- Hides screws and leads on the outside of a robot's wrist links, 200 a year. It is pushed on by hand, without visible fixings.
- Datum: z = 0 on the link's face; the link's two centres at y 0 and y 60.
- The link has an oval groove round both centres, between radii 14.5 and 17.1, 3.2 deep. It is interrupted for 5.6 mm across x = 0 at both ends.
- Along y 19 to 41 the groove is undercut to x ±17.9, below a lip 1.4 thick.
- Underneath: three screw heads, 1.4 high, at (±9, 65) and (0, 55.5), and leads up to 4.2 high along the middle.
- It carries no load but knocks and handling. Mass counts, because it rides at the end of the arm.
- Indoors, up to 30 °C.

A light shell that holds itself in the groove is all this needs. It is printed in PLA, standing on its skirt with supports inside, so that the visible crown comes out clean.

The oval has a radius of 17 on 60 mm centres, 0.1 inside the groove. Its wall is 1.6 mm, and it stands 8 mm high, which leaves 6.4 inside for leads of 4.2. The top edge is rounded by 7, and the inside follows at 5.4 to keep the wall even.

The skirt goes 3 mm into the 3.2 mm groove. It is cut away for 6 mm at both ends, where the wall rests on the link and sets the height.

On each long side a barb, 20 long and 0.7 proud, catches under the lip with 0.2 of play. Its lower side slopes, so pushing bends the wall inward. The groove leaves 0.9 mm for that.

CAD program (CadQuery, mm):

```python
"""Oval cover. Drawn flat like its link, with z = 0 on the link's face."""

import cadquery as cq

PLAY = 0.2  # between the barbs and the lip above them
OVAL_PITCH = 60
COVER_NOTCH = 6
COVER_R, COVER_H, COVER_ROUND, COVER_WALL, COVER_SKIRT = 17, 8, 7, 1.6, 3
BARB, BARB_L, BARB_Z, BARB_LAND = 0.7, 20, 1.4, 0.4


def oval(radius, top, rounding):
    return (
        cq.Workplane("XY", origin=(0, OVAL_PITCH / 2, -COVER_SKIRT))
        .slot2D(OVAL_PITCH + 2 * radius, 2 * radius, 90)
        .extrude(top + COVER_SKIRT)
        .faces(">Z")
        .edges()
        .fillet(rounding)
    )


room = oval(COVER_R - COVER_WALL, COVER_H - COVER_WALL, COVER_ROUND - COVER_WALL)
cover = oval(COVER_R, COVER_H, COVER_ROUND).cut(room)

# it stops on the link at both ends
notch = cq.Workplane("XY", origin=(0, 0, -COVER_SKIRT)).box(
    COVER_NOTCH, 4 * OVAL_PITCH, COVER_SKIRT, centered=(True, True, False)
)
cover = cover.cut(notch)

catch = -BARB_Z - PLAY
for side in (-1, 1):  # barbs with a lead-in, and room to spring out under the link's lip
    barb = (
        cq.Workplane("XZ", origin=(0, (OVAL_PITCH + BARB_L) / 2, 0))
        .polyline([
            (side * COVER_R, -COVER_SKIRT),
            (side * (COVER_R + BARB), catch - BARB_LAND),
            (side * (COVER_R + BARB), catch),
            (side * COVER_R, catch),
        ])
        .close()
        .extrude(BARB_L)
    )
    cover = cover.union(barb)

result = cover
```
